A hosed-down servo motor needs a middle frame that sheds 160 W to still air, 2,500 a year. From the mounting face, end shields meet it at 17 and 152 mm with 172 h7 spigots 8 long, 4 mm dowels at (-77.5, -57) and M8 tie screws at (±57, ±77.5); a steel stator 170.25 mm across sits from 68 to 108, keyed by a 5 mm pin on the left at 105, must stay gripped 80 K warmer, and has winding heads 163 mm across. M12 bolts with 24 mm washers stand at (±76, ±76), 2 mm nameplate rivets on the left at 67.25 and 137.75, 6.5 below centre, and on top at 41.5 a cable elbow with a 37.9 mm tongue 1.5 long, a 1 mm ring gasket, M3 screws on a 31.75 mm square, a 16 mm grommet at 36.5 and an M4 earth screw at 50.5.

Heat and a constant section point to an extrusion, in 6063-T6, sawn to 135 mm. The 24 cooling grooves, 10 mm deep, come with the profile, as do the corner channels, which clear the bolt washers by 0.5 mm.

The bore is turned in steps. It is 168 mm in front for the winding head, 170 JS7 for the stator and 172 H7 at both ends for the spigots. The stator enters from the rear and stops on the 1 mm shoulder. Its 0.25 mm of grip loses 0.15 mm when 80 K warmer, so the fit stays tight. The key pin's hole goes through the wall and opens near the rear of the seat, where the pin leads the stack in. The pin is pressed in with sealant, to keep water out of this hole.

Under the elbow, a groove 2.3 mm deep takes the 1.5 mm tongue and leaves 0.8 mm for the gasket. The M3 and M4 holes there are blind, so water can't follow their threads. The outside is painted, except for the elbow's 42 mm square seat. That stays bare, because the lug earths the housing through it, and the housing earths the elbow.

The model, in CadQuery:

```python
"""Housing."""

import cadquery as cq

FRAME = 190
HALF = FRAME / 2
FLANGE_T = 17
HOUSING_END = 152
TIE_AT = [(sx * 57, sy * 77.5) for sx in (1, -1) for sy in (1, -1)]
DOWEL_AT, DOWEL_D, DOWEL_L, DOWEL_OUT = (-77.5, -57), 4, 12, 3  # clocks each shield
DOWEL_DEPTH = DOWEL_L - DOWEL_OUT + 0.5
SPIGOT_D = 172
SPIGOT_L = 8
LEAD_IN = 0.5
GASKET_GAP = 0.8
TAP_DRILL = {2.5: 2.05, 3: 2.5, 4: 3.3, 8: 6.8, 12: 10.2, 16: 14.5}
CLEARANCE = {2.5: 2.9, 3: 3.4, 4: 4.5, 8: 9}
CHANNEL, CHANNEL_R = 63.5, 12.5  # corner channels that clear the mounting bolts
GROOVES = [(35, 41.3), (45.5, 52.3), (54.5, 61.3)]  # their mouths, from the middle of a side
GROOVE_DEPTH, GROOVE_ROOT, FIN_R = 10, 4.4, 0.9
HEAD_BORE = 168
RECESS_L = SPIGOT_L + 0.5
ELBOW_AT = 41.5
LEAD_HOLE_D, LEAD_HOLE_AT, EARTH_AT = 16, 36.5, 50.5
ELBOW_GROOVE = (38, 29)
TONGUE_H = 1.5
TOP_THREAD, EARTH_THREAD, TOP_DRILL = 6.5, 7.2, 8.5  # depths of the blind holes under the elbow
PLATE_AT = (102.5, -6.5)
RIVET_PITCH = 70.5
RIVET_D, RIVET_L = 2, 5
STATOR_D = 170
STACK_AT = 68
SHEET = 0.5
SHEETS = 80
STACK_L = SHEET * SHEETS
STATOR_PIN_D = 5
STATOR_PIN_L = 12
STATOR_PIN_AT = STACK_AT + STACK_L - 3  # at the mouth of the seat, where it leads the stack in
ELBOW_PITCH = 31.75


def four_sides(eighth):
    """A closed outline from the part of it that lies between 0 and 45 degrees."""
    quarter = eighth + [(y, x) for x, y in reversed(eighth) if x != y]
    return (
        quarter
        + [(-y, x) for x, y in quarter]
        + [(-x, -y) for x, y in quarter]
        + [(y, -x) for x, y in quarter]
    )


def square(pitch):
    return [(sx * pitch / 2, sy * pitch / 2) for sx in (1, -1) for sy in (1, -1)]


def housing_outline():
    side = []
    for start, end in GROOVES:
        root, floor = (start + end) / 2, HALF - GROOVE_DEPTH
        side += [(HALF, start), (floor, root - GROOVE_ROOT / 2), (floor, root + GROOVE_ROOT / 2), (HALF, end)]
    return four_sides(side + [(HALF, CHANNEL), (CHANNEL, CHANNEL)])


def corners_at(distance):
    """Picks the upright edges that lie this far out, measured square to a side."""
    def picked(edge):
        c = edge.Center()
        return abs(max(abs(c.x), abs(c.y)) - distance) < 1e-3
    return picked


def housing_bore():
    """From the front face to the rear face: recess, room for the winding head, stator seat, lead, recess."""
    recess, seat = SPIGOT_D / 2, STATOR_D / 2
    front, rear, stack_end = FLANGE_T + RECESS_L, HOUSING_END - RECESS_L, STACK_AT + STACK_L
    return [(recess + 0.7, FLANGE_T), (recess, FLANGE_T + 1.5), (recess, front), (HEAD_BORE / 2, front),
            (HEAD_BORE / 2, STACK_AT), (seat, STACK_AT), (seat, stack_end + 1), (seat + 0.3, stack_end + 3),
            (seat + 0.3, rear), (recess, rear), (recess, HOUSING_END - 1.5), (recess + 0.7, HOUSING_END)]


FRONT = cq.Workplane("XY", origin=(0, 0, FLANGE_T))
REAR = cq.Workplane("XY", origin=(0, 0, HOUSING_END))
ELBOW_SEAT = cq.Workplane(cq.Plane((0, HALF, ELBOW_AT), xDir=(0, 0, 1), normal=(0, 1, 0)))
PLATE_SEAT = cq.Workplane(cq.Plane((-HALF, PLATE_AT[1], PLATE_AT[0]), xDir=(0, 0, 1), normal=(-1, 0, 0)))
PIN_SEAT = cq.Workplane(cq.Plane((-HALF, 0, STATOR_PIN_AT), xDir=(0, 0, 1), normal=(-1, 0, 0)))
RIVETS_AT = [(-RIVET_PITCH / 2, 0), (RIVET_PITCH / 2, 0)]

# finned body
housing = (
    cq.Workplane("XY", origin=(0, 0, FLANGE_T))
    .polyline(housing_outline())
    .close()
    .extrude(HOUSING_END - FLANGE_T)
)
housing = housing.edges("|Z").filter(corners_at(CHANNEL)).fillet(CHANNEL_R)
housing = housing.edges("|Z").filter(corners_at(HALF - GROOVE_DEPTH)).fillet(2)
housing = housing.edges("|Z").filter(corners_at(HALF)).fillet(FIN_R)

# stepped bore
bore = (
    cq.Workplane("XZ")
    .polyline([(0, FLANGE_T), *housing_bore(), (0, HOUSING_END)])
    .close()
    .revolve(360, (0, 0, 0), (0, 1, 0))
)
housing = housing.cut(bore)

# tie bolts and dowels
housing = (
    housing.copyWorkplane(REAR)
    .pushPoints(TIE_AT)
    .hole(CLEARANCE[8])
    .pushPoints([DOWEL_AT])
    .hole(DOWEL_D, DOWEL_DEPTH)
)
housing = housing.cut(FRONT.pushPoints([DOWEL_AT]).circle(DOWEL_D / 2).extrude(DOWEL_DEPTH))

# elbow seat: gasket groove, lead hole, screw holes and earth screw
housing = housing.cut(
    ELBOW_SEAT.circle(ELBOW_GROOVE[0] / 2).circle(ELBOW_GROOVE[1] / 2).extrude(-TONGUE_H - GASKET_GAP)
)
housing = (
    housing.copyWorkplane(ELBOW_SEAT)
    .pushPoints([(LEAD_HOLE_AT - ELBOW_AT, 0)])
    .cskHole(LEAD_HOLE_D, LEAD_HOLE_D + 2 * LEAD_IN, 90, 15)
    .pushPoints(square(ELBOW_PITCH))
    .hole(3, TOP_THREAD)
    .pushPoints(square(ELBOW_PITCH))
    .hole(TAP_DRILL[3], TOP_DRILL)
    .pushPoints([(EARTH_AT - ELBOW_AT, 0)])
    .hole(4, EARTH_THREAD)
    .pushPoints([(EARTH_AT - ELBOW_AT, 0)])
    .hole(TAP_DRILL[4], TOP_DRILL)
)

# rating plate rivets and stator pin
housing = housing.copyWorkplane(PLATE_SEAT).pushPoints(RIVETS_AT).hole(RIVET_D, RIVET_L + 0.5)
housing = housing.copyWorkplane(PIN_SEAT).pushPoints([(0, 0)]).hole(STATOR_PIN_D, STATOR_PIN_L)

result = housing
```
